- Upper housing of a robot vacuum's dock: holds a 2-litre dust bag over the suction motor.
- Datum: top edge of the lower housing; x from its middle, y back from its front. Its outline is 206 × 160, with corners of 34 left (−x) and 16 right, and 3 mm walls.
- Screw columns: (±96.5, 48), (86, 142), (−80, 142).
- Air duct, 34 × 30 outside, arrives from below at (−70, 43). The bag's holder slips over its continuation from 49 to 73 up.
- Motor inlet below (35, 101); above it a round filter, 71.5 × 6.
- Switch lead: 5 mm grommet for a 1.5 mm wall at (−46, 66).
- Lid closes at 116 up. Its 4 mm hinge pins lie at y 165.4, 111.8 up, and reach x 41.5 to 65.5 each side. Its knuckles fill x 23 to 53 each side, and its ribs end 0.5 mm inside the front and side walls, to prop them. It opens 100 degrees and must rest there.
- A blocked bag means 20 kPa below ambient. Mains parts lie underneath.
- 100,000 a year.

Suction decides this part. At 20 kPa the floor alone carries about 200 × 154 mm × 0.02 = 616 N. It is 3 mm thick, with twelve ribs 8 mm high running out from the motor; they also hold the bag up so that air can pass beneath it. The 3 mm walls are fixed at the floor but only propped by the lid at the top, and see up to 0.75 × 0.02 × (112 / 3)² = 21 MPa at the floor. They will bow, by an amount still to be tested, and need the lid's support at the top.

With mains parts below, the material is flame-rated ABS, moulded on a deep core. Draft of 0.55 degrees makes the top 208 mm wide and brings the foot back to the lower housing's outline, where a rib 3 mm high locates it.

The duct continues as a chimney moulded in one with the floor, so there is no joint between chimney and floor to leak. A spoked grille carries the filter inside a low rim. Behind, lugs take the hinge pins in 4.15 mm holes cored by slides, and a ledge on gussets catches the open lid.

CAD program (CadQuery, mm):

```python
"""Dock bin. z points up; the brief's datum lies here at (0, 154, 127)."""

import math
import cadquery as cq


def polar(r, degrees, centre=(0, 0)):
    return centre[0] + r * math.cos(math.radians(degrees)), centre[1] + r * math.sin(math.radians(degrees))


def bearing_of(a, b):
    return math.degrees(math.atan2(b[1] - a[1], b[0] - a[0]))


def swung(point, centre, degrees):
    return polar(math.dist(point, centre), bearing_of(centre, point) + degrees, centre)


def pair(*points):
    """Each point at x, and then at -x."""
    return [(side * x, *rest) for side in SIDES for x, *rest in points]


SIDES = (1, -1)  # toward +x, toward -x
DRAFT = 0.6
PLAY = 0.15
PIN = 4
DOCK_W = 103
DOCK_FRONT = 154
DOCK_BACK = 314
DOCK_RADII = (34, 16)
DOCK_SEAM = 127
DOCK_RIM = 243
DOCK_WALL = 3
DOCK_DRAFT = 0.55
BIN_SOLE = DOCK_SEAM + 0.3
DOCK_RIB = 1.8
DOCK_RIB_Z = 8
DOCK_SCREWS = [(96.5, 202), (-96.5, 202), (86, 296), (-80, 296)]
RISER, RISER_W, RISER_T, CHIMNEY_Z = (-70, 197), 34, 30, 200
BAG_LEAD = (-46, 220)
DOCK_MOTOR = (35, 255)
HINGE = (DOCK_BACK + 5.4, 238.8)
HINGE_X = (23, 53, 65)
HINGE_PLAY = 0.5
LID_OPENS = 100


def tiles(w, h, points, z0, z1, draft=0):
    """Rectangular blocks about the points, narrowing by the draft on their way to z1."""
    return cq.Workplane("XY", origin=(0, 0, z0)).pushPoints(points).rect(w, h).extrude(z1 - z0, taper=draft)


def discs(d, points, z0, z1):
    return cq.Workplane("XY", origin=(0, 0, z0)).pushPoints(points).circle(d / 2).extrude(z1 - z0)


def dock_block(less, z0, z1, draft=0):
    """The dock's plan at z0, narrowing by the draft on its way to z1."""
    left, right = [r - less for r in DOCK_RADII]
    plan = (
        cq.Sketch()
        .rect(2 * (DOCK_W - less), DOCK_BACK - DOCK_FRONT - 2 * less)
        .vertices("<X")
        .fillet(left)
        .reset()
        .vertices(">X")
        .fillet(right)
        .reset()
    )
    middle = (0, (DOCK_FRONT + DOCK_BACK) / 2, z0)
    return cq.Workplane("XY", origin=middle).placeSketch(plan).extrude(z1 - z0, taper=draft)


def riser_block(more, z0, z1, draft=DRAFT):
    outline = cq.Sketch().rect(RISER_W + 2 * more, RISER_T + 2 * more).vertices().fillet(max(2 + more, 1)).reset()
    return cq.Workplane("XY", origin=(*RISER, z0)).placeSketch(outline).extrude(z1 - z0, taper=draft)


def lid_stop():
    """Where the open lid's edge rests."""
    return swung((DOCK_BACK + 1.03, DOCK_RIM + 0.36), HINGE, -LID_OPENS)


floor, hz, (x0, x1, x2), (stop_y, stop_z) = BIN_SOLE + DOCK_WALL, HINGE[1], HINGE_X, lid_stop()

room = dock_block(DOCK_WALL - 1, DOCK_RIM - 0.2, floor, DOCK_DRAFT).faces("<Z").edges().fillet(DOCK_WALL / 2)
bin_ = dock_block(-1, DOCK_RIM - 0.2, BIN_SOLE, DOCK_DRAFT).cut(room)
bin_ = bin_.cut(discs(5.4, DOCK_SCREWS[:2], floor, floor + DOCK_WALL))  # the screws' heads lie flat beside the fillet

# Locating rib, the duct's socket and seats; chimney, filter rim and the ribs between which the air runs under the bag
locating_rib = (
    dock_block(DOCK_WALL + 0.2, BIN_SOLE, BIN_SOLE - 3)
    .cut(dock_block(DOCK_WALL + 1.8, BIN_SOLE, BIN_SOLE - 3))
    .cut(tiles(16, 10, DOCK_SCREWS[:2], BIN_SOLE, BIN_SOLE - 3))
)
socket = riser_block(2, BIN_SOLE, BIN_SOLE - 3, 0).cut(
    tiles(RISER_W + 0.3, RISER_T + 0.3, [RISER], BIN_SOLE, BIN_SOLE - 3)
)
bin_ = bin_.union(locating_rib).union(socket).union(discs(8, DOCK_SCREWS, BIN_SOLE, DOCK_SEAM))

motor_floor = cq.Workplane("XY", origin=(*DOCK_MOTOR, floor))
filter_rim = motor_floor.circle(37).circle(35).extrude(3)
# They run out from the suction motor's axis.
motor_ribs = (
    motor_floor.polarArray((36 + 180) / 2, 0, 360, 12).rect(180 - 36, DOCK_RIB).extrude(DOCK_RIB_Z, taper=DRAFT)
)
# Features that stand on the floor, with a fillet round their roots, and the floor's top layer
inside = (
    cq.Workplane("XY", origin=(0, 0, floor - 2))
    .rect(1000, 1000)
    .extrude(2)
    .union(riser_block(0, floor, CHIMNEY_Z))
    .union(filter_rim)
    .union(motor_ribs)
    .edges(cq.selectors.BoxSelector((-501, -501, floor - 0.01), (501, 501, floor + 0.01)))
    .fillet(DOCK_RIB / 2)
    .intersect(dock_block(1.5, BIN_SOLE, CHIMNEY_Z))
)
bin_ = bin_.union(inside)

# Knuckles, and a ledge between them, on which the open lid rests
lug = (
    cq.Workplane("YZ", origin=(-80, 0, 0))
    .polyline([(DOCK_BACK, hz - 11), (stop_y + 0.5, hz - 3), (stop_y + 0.6, stop_z), (DOCK_BACK, stop_z)])
    .close()
    .extrude(160)
)
for a, b in ((-x2, -x1 - HINGE_PLAY), (HINGE_PLAY - x0, x0 - HINGE_PLAY), (x1 + HINGE_PLAY, x2)):
    bin_ = bin_.union(lug.intersect(tiles(b - a, 30, [((a + b) / 2, 315)], stop_z, 200, DRAFT)))
gusset_gaps = pair((5.4, DOCK_BACK + 8.1), (16.2, DOCK_BACK + 8.1))
bin_ = bin_.cut(tiles(8.4, 14, gusset_gaps, hz - 12, stop_z - DOCK_WALL, DRAFT))  # leaves the ledge on five gussets
bin_ = bin_.cut(tiles(7, 14, pair(((x1 + x2) / 2, DOCK_BACK + 8.1)), hz - 12, hz - 4.4, DRAFT))

bin_ = bin_.cut(riser_block(-2, DOCK_SEAM, CHIMNEY_Z))

motor_sole = cq.Workplane("XY", origin=(*DOCK_MOTOR, DOCK_SEAM - 1))
grille_z = floor - DOCK_SEAM + 1
spokes = motor_sole.polarArray(16.5, 30, 360, 6).rect(27, 2.4).extrude(grille_z)
for outer, inner in ((48, 30), (26, 8)):
    bin_ = bin_.cut(motor_sole.circle(outer / 2).circle(inner / 2).extrude(grille_z).cut(spokes))

bin_ = (
    bin_.cut(discs(2.9, DOCK_SCREWS, DOCK_SEAM - 1, floor))
    .cut(discs(5, [BAG_LEAD], DOCK_SEAM - 1, floor))
    .cut(discs(10, [BAG_LEAD], BIN_SOLE + 1.5, floor))
)
for side in SIDES:
    pin_hole = (
        cq.Workplane("YZ", origin=(side * x1, 0, 0))
        .moveTo(*HINGE)
        .circle((PIN + PLAY) / 2)
        .extrude(side * (80 - x1))
    )
    bin_ = bin_.cut(pin_hole)

result = bin_
```
